A robot's tool shaft rises out of the top of its arm, with a guide rod and a link beside it. This part keeps hands and dust off them.

Datum (mm): top of the arm's collar is z 0, shaft at x 0, rod at x -90.
- Collar: a slot shape of radius 68 between x -130 and 0, with M4 threads at (61,0), (-191,0), (-2,±61) and (-118,±61). They are tightened from above with a straight driver.
- Highest positions: link up to z 415, 73 across round the shaft, its arm 32 wide back to x -116; rod to z 422; shaft to z 435, 32 across.
- Nothing inside may touch.
- Overall height limit z 600.
- Knocks, dry hall; 400 a year.

A tall closed hood with no load on it is a moulding: ABS, with a 3.2 mm wall that thickens to 4.3 mm on the slope of the shoulder.

Its height is 475 mm, which leaves 37 mm inside above the raised shaft's end. A core that long must come out, so the sides taper by about 2.2° above the shoulder. The taper also fixes the width: at the link's highest place there are still about 2 mm round it. The front of the top is rounded with R 84, and clears the link by as much.

Near the foot the hood widens to a radius of 65.5 mm, but the screws lie at 61, inside that. So a flute, 9 mm wide at the foot and 10 mm at its top, runs up over each screw and lets the driver come down straight. The foot is 4 mm thick under the heads and as wide as the collar.

Liquid threadlocker can crack ABS, so the screws get a nylon patch.

The model, in CadQuery:

```python
"""Quill cover, drawn in its place on the robot: the brief's datum, on the shaft's axis at the collar's top, is x 550, z 741 here."""

import math
import cadquery as cq

ARM_2 = 550
CLEAR = {3: 3.4, 4: 4.5, 5: 5.5, 6: 6.6, 8: 9, 10: 11}
QUILL_WALL = 3.2
COLLAR_X = 420
COLLAR_R = 68
COLLAR_TOP = 741
QUILL_FOOT, QUILL_TOP, QUILL_BROW, QUILL_EDGE, QUILL_BLEND = 4, 1216, 84, 9, 10
QUILL_SIDE = [(65.5, COLLAR_TOP), (64, 780), (55.5, 796), (39.5, QUILL_TOP)]
QUILL_SCREW_R, QUILL_FLUTE = 61, 10


def both_sides(points):
    return [(x, way * y) for x, y in points for way in (1, -1)]


def lofted(*sections):
    return cq.Solid.makeLoft(list(sections), True)


def oval(x0, x1, r, z):
    return cq.Workplane("XY", origin=((x0 + x1) / 2, 0, z)).slot2D(x1 - x0 + 2 * r, 2 * r).val()


def beyond_edge(side, by):
    """The last point of a line of (value, height), carried on in height."""
    (a, za), (b, zb) = side[-2:]
    return (b + (b - a) * by / abs(zb - za), zb + math.copysign(by, zb - za))


QUILL_SCREWS = [(ARM_2 + QUILL_SCREW_R, 0), (COLLAR_X - QUILL_SCREW_R, 0), *both_sides([(ARM_2 - 2, QUILL_SCREW_R), (COLLAR_X + 12, QUILL_SCREW_R)])]


def quill_cover_body(wall=0):
    side = [(r - wall, z - (wall if k else 2 * bool(wall))) for k, (r, z) in enumerate(QUILL_SIDE)]
    front, top = ARM_2 + QUILL_SIDE[-1][0] + 6, QUILL_TOP - wall
    above = (
        cq.Workplane("XZ")
        .moveTo(300, top)
        .lineTo(front - QUILL_BROW, top)
        .tangentArcPoint((front - wall, QUILL_TOP - QUILL_BROW), relative=False)
        .lineTo(650, QUILL_TOP - QUILL_BROW)
        .lineTo(650, top + 30)
        .lineTo(300, top + 30)
        .close()
        .extrude(80, both=True)
    )
    body = cq.Workplane(obj=lofted(*[oval(COLLAR_X, ARM_2, r, z) for r, z in (*side[:-1], beyond_edge(side, 10))])).cut(above)
    return (
        body.edges("not |Y")
        .filter(lambda e: e.BoundingBox().zmin > 1100)
        .fillet(QUILL_EDGE - wall)
        .edges()
        .filter(lambda e: abs(e.startPoint().z - e.endPoint().z) < 0.01 and side[0][1] + 1 < e.Center().z < side[2][1] + 1)
        .fillet(QUILL_BLEND)
    )


def quill_flutes(d, z0):
    flute = lofted(oval(0, 12, d / 2 - 0.5, z0), oval(0, 12, d / 2 + 0.1, 800))
    turn = lambda x, y: math.degrees(math.atan2(y, x - min(max(x, COLLAR_X), ARM_2)))
    return cq.Workplane("XY").newObject([flute.moved(cq.Location((x, y, 0), (0, 0, 1), turn(x, y))) for x, y in QUILL_SCREWS])


def quill_cover_outside():
    foot = lofted(oval(COLLAR_X, ARM_2, COLLAR_R, COLLAR_TOP), oval(COLLAR_X, ARM_2, COLLAR_R - 0.2, COLLAR_TOP + QUILL_FOOT))
    bores = cq.Workplane("XY", origin=(0, 0, COLLAR_TOP)).pushPoints(QUILL_SCREWS).circle(CLEAR[4] / 2).extrude(QUILL_FOOT)
    return (
        quill_cover_body()
        .cut(quill_flutes(QUILL_FLUTE, COLLAR_TOP + QUILL_FOOT))
        .union(cq.Workplane(obj=foot))
        .cut(bores)
    )


def quill_cover_room():
    return quill_cover_body(QUILL_WALL).cut(quill_flutes(QUILL_FLUTE + 2 * QUILL_WALL - 0.6, COLLAR_TOP - 3))


result = quill_cover_outside().cut(quill_cover_room())
```
